A clamping tool hangs from a manipulator's vertical swivel. This piece is the roof of the tool and carries everything below it. Positions are from the swivel axis, x forward.

- Swivel hub: a 120 mm barrel passes through; its 166 mm flange, 14 mm thick, lies against the underside and has six M10 screws, 30 mm long, on a 144 mm circle, the first at 30°. It needs a flat, square seat.
- Side plates: inner faces 180 mm apart, from x = -310 to 325.
- Two removable cross walls hang below on M8 screws at x = 159 and 317, y = -60, 0 and 60.
- Brake caliper: two M8 screws at x = -135, y = ±18.
- Stop dog: an M10 shoulder screw at x = 135, y = 0.
- Load: 225 kg hanging, with 1.1 kN m of tilt.
- 12 a year, indoors.

All the interfaces lie in one plane, so the roof is a flat plate of S355, 635 x 180 x 20 mm, cut by laser. It fits between the side plates and is welded to them.

The roof rests on the hub's flange, so the weight doesn't pull on the hub's screws. Tilt loads the worst one with 1.1 kN m / (3 x 0.072 m) = 5.1 kN. The 30 mm screws pass a 14 mm flange and hold in 16 mm of thread, which is why the plate is 20 mm thick.

Welding warps the plate, so a 168 mm seat is faced 1 mm deep afterwards. That makes the hub's seat flat and leaves 1 mm round its flange. The 121 mm hole clears the barrel by 0.5 mm a side. The cross walls and caliper get 9 mm clearance holes, and the dog's screw gets an M10 thread.

CAD program (build123d, mm):

```python
"""Tool top, drawn upside down: z points down from its upper face at z = 0, and the hub's seat is cut into its underside at z = 20."""

from math import cos, radians, sin
from build123d import *

CLEAR = {3: 3.4, 4: 4.5, 5: 5.5, 6: 6.6, 8: 9, 10: 11, 12: 13.5, 16: 17.5, 20: 22}
PILOT_GAP = 1
FACING = 1  # cut off a seat after welding
HUB_D = 120
HUB_FLANGE = (166, 14)
HUB_PCD = 144
PIVOT_DISC = 220
CALIPER_BOLTS = [(25, -18), (25, 18)]
FLOOR_T = 20
HUB_SEAT_D = HUB_FLANGE[0] + 2
SWIVEL_STOP = (75, 170)
DOG_L = 60
TOOL_X = (-310, 325)
TOOL_W = 180
ROLL_X = 238
BULKHEAD_T, BULKHEAD_GAP, BULKHEAD_Y = 16, 142, (-60, 0, 60)


def polar(r, angle):
    return r * cos(radians(angle)), r * sin(radians(angle))


def bolt_circle(pcd, count, start=0, centre=(0, 0)):
    return shifted([polar(pcd / 2, start + 360 * k / count) for k in range(count)], *centre)


def shifted(points, dx, dy=0):
    return [(x + dx, y + dy) for x, y in points]


def outline(*corners):
    """A sketch through corners (x, y) or (x, y, radius)."""
    with BuildSketch(mode=Mode.PRIVATE) as sketch:
        Polygon(*[corner[:2] for corner in corners], align=None)
        for x, y, *radius in corners:
            if radius:
                fillet(sketch.vertices().sort_by_distance((x, y, 0))[0], *radius)
    return sketch.sketch


def rectangle(x0, x1, y0, y1, *radius):
    return outline(*[(x, y, *radius) for x, y in ((x0, y0), (x1, y0), (x1, y1), (x0, y1))])


def holes(d, points=((0, 0),)):
    """Through holes along z in the piece being built."""
    with Locations(*points):
        Cylinder(d / 2, 4000, mode=Mode.SUBTRACT)


def sink(d, depth, places):
    """Blind holes from each place against its z."""
    with Locations(*places):
        Cylinder(d / 2, depth, align=(Align.CENTER, Align.CENTER, Align.MAX), mode=Mode.SUBTRACT)


def level(points, z):
    """Places at height z that look up."""
    return [Pos(x, y, z) for x, y in points]


CENTRE = [(0, 0)]
HUB_BOLTS = bolt_circle(HUB_PCD, 6, 30)


def pivot_seat():
    """The spot face and holes for a pivot hub and its caliper."""
    sink(HUB_SEAT_D, FACING, level(CENTRE, FLOOR_T))
    holes(HUB_D + PILOT_GAP)
    holes(10, HUB_BOLTS)
    holes(CLEAR[8], [(-PIVOT_DISC / 2 - x, y) for x, y in CALIPER_BOLTS])


BULKHEAD_BOLTS = [(ROLL_X + side * (BULKHEAD_GAP + BULKHEAD_T) / 2, y) for side in (-1, 1) for y in BULKHEAD_Y]

with BuildPart() as top:
    extrude(rectangle(*TOOL_X, -TOOL_W / 2, TOOL_W / 2), FLOOR_T)
    pivot_seat()
    holes(CLEAR[8], BULKHEAD_BOLTS)
    holes(10, [(SWIVEL_STOP[0] + DOG_L, 0)])

result = top.part
```
